Background: a blade motor in a robotic mower turns at 2,500 rpm and carries the blade directly on its shaft. Datum: shaft axis, z upward, mm.

- Two 8 x 22 x 7 ball bearings, at z -11 to -4 and z 32 to 39. The lower one must hold the shaft against 100 N along the axis, both ways.
- Rotor core with a 10.0 mm bore, at z 1 to 22, pressed on from above.
- Lip seal for an 8 mm shaft, lip near z -14.6, with wet grass below it.
- Blade hub: 7.0 mm bore, from z -19 down to its floor at z -34, slid on by hand. The bore's mouth has a 0.4 mm chamfer, and its last 0.5 mm above the floor is 6.8 mm wide. Its two M3 set screws are at z -22.7, 90 degrees apart. The hub must not drop off if they loosen a little.
- Torque 0.3 N m at peak, and 100 N sideways at z -28.5.
- 60,000 a year.

The seal's lip needs a hard surface that does not rust, so the shaft is 420 stainless: turned and notched while soft, then hardened and ground.

Diameters step down from the middle, so each part slides on from its own end. The 10.03 mm body grips the core by 0.03 mm, and its two shoulders locate the bearings. The bearing seats are 8.005 mm.

A 7.6 mm groove below the lower bearing takes a circlip. Shoulder and circlip hold the shaft both ways. This groove is the section to check: 100 N x 17.5 mm is 1.75 N m, which gives 41 MPa, far below what hardened 420 carries.

The lower end is 6.98 mm for a hand fit in the hub. Two notches, 3.2 mm wide with floors 2.7 mm from the axis, receive the set screws. The floors carry torque and the sides keep the hub on.

The part in CadQuery (millimetres):

```python
"""Motor shaft."""

import cadquery as cq

HUB_BACK = -19.0
HUB_BORE_END = -34.0
SET_SCREW_Z = -22.7
SET_SCREW_ANGLES = (0, 90)
NOTCH_R, NOTCH_W = 2.7, 3.2
BEARING_W = 7.0
FRONT_BEARING_Z, REAR_BEARING_Z = -11.0, 32.0
SHAFT_D, SHAFT_BODY_D, SHAFT_TIP, HUB_SEAT_D = 8.005, 10.03, HUB_BORE_END, 6.98
SHAFT_CIRCLIP = (7.6, 0.9, 0.8, 1.5, 3.2)

SHAFT_END = REAR_BEARING_Z + BEARING_W
SHAFT_SHOULDER = FRONT_BEARING_Z + BEARING_W
SHAFT_OUTSIDE = [(HUB_SEAT_D / 2 - 0.5, SHAFT_TIP), (HUB_SEAT_D / 2, SHAFT_TIP + 1), (HUB_SEAT_D / 2, HUB_BACK - 0.2), (SHAFT_D / 2, HUB_BACK + 1), (SHAFT_D / 2, SHAFT_SHOULDER),
                 (SHAFT_BODY_D / 2 - 0.3, SHAFT_SHOULDER), (SHAFT_BODY_D / 2, SHAFT_SHOULDER + 0.8), (SHAFT_BODY_D / 2, REAR_BEARING_Z - 0.8), (SHAFT_BODY_D / 2 - 0.3, REAR_BEARING_Z),
                 (SHAFT_D / 2, REAR_BEARING_Z), (SHAFT_D / 2, SHAFT_END - 0.5), (SHAFT_D / 2 - 0.5, SHAFT_END)]

shaft = (
    cq.Workplane("XZ")
    .polyline([(0, SHAFT_TIP), *SHAFT_OUTSIDE, (0, SHAFT_END)])
    .close()
    .revolve(360, (0, 0, 0), (0, 1, 0))
)

circlip_groove = (
    cq.Workplane("XY", origin=(0, 0, FRONT_BEARING_Z - SHAFT_CIRCLIP[1]))
    .circle(SHAFT_BODY_D / 2)
    .circle(SHAFT_CIRCLIP[0] / 2)
    .extrude(SHAFT_CIRCLIP[1])
)
shaft = shaft.cut(circlip_groove)

notch = (
    cq.Workplane("XY", origin=(NOTCH_R, 0, SET_SCREW_Z))
    .box(HUB_SEAT_D - NOTCH_R, 2 * HUB_SEAT_D, NOTCH_W, centered=(False, True, True))
)
for angle in SET_SCREW_ANGLES:
    shaft = shaft.cut(notch.rotate((0, 0, 0), (0, 0, 1), angle))

result = shaft
```
